- Joins a hub motor to the end of a swing arm, which holds the wheel from one side only.
- Datum: wheel axis and the motor's mounting face; x runs along the arm.
- Motor: flange 120 mm across, spigot 47.6 mm across and 4 high, four M8 threads at (±25, ±43.3). The axle nut stands out through the spigot.
- Arm: box section 50 mm deep with a 38 mm hole for the nut. A strap round its end makes it 58 mm across.
- Loads at the face: 270 N m of drive torque, and 321 N m of overturning from 1,106 N at 130 mm and a side force of 885 N at 200 mm.
- Mud, water, stones.
- 400 a year.

Overturning decides the thickness. If it acts square to the arm, each bolt row takes 321 / 0.0866 = 3.7 kN, 18.3 mm outside the arm's wall. That is 68 N m across a chord of 109 mm. At 6 mm thick the stress is 104 MPa, comfortable for S355, which also welds well to the arm.

The outline is a 120 mm disc, so the motor's flange is backed to its edge. The 48 mm bore takes the spigot with 0.4 mm of play and lets the nut through. The four holes are 9 mm. Their heads, 13 mm across, clear the strap by about 8 mm, so a key reaches them from behind.

Everything is a plain profile in plate, so it is laser-cut and then tumbled.

The model, in CadQuery:

```python
"""Motor plate."""

from math import cos, radians, sin
import cadquery as cq

CLEAR = {3: 3.2, 4: 4.5, 5: 5.5, 6: 6.6, 8: 9}  # clearance holes, by screw
MOTOR_PLATE_D, MOTOR_PLATE_T, PILOT_D = 120, 6, 48


def polar(r, angle):
    return r * cos(radians(angle)), r * sin(radians(angle))


MOTOR_BOLTS = [polar(50, a) for a in (60, 120, 240, 300)]

result = (
    cq.Workplane("XY")
    .circle(MOTOR_PLATE_D / 2)
    .circle(PILOT_D / 2)
    .extrude(-MOTOR_PLATE_T)
    .pushPoints(MOTOR_BOLTS)
    .hole(CLEAR[8])
)
```
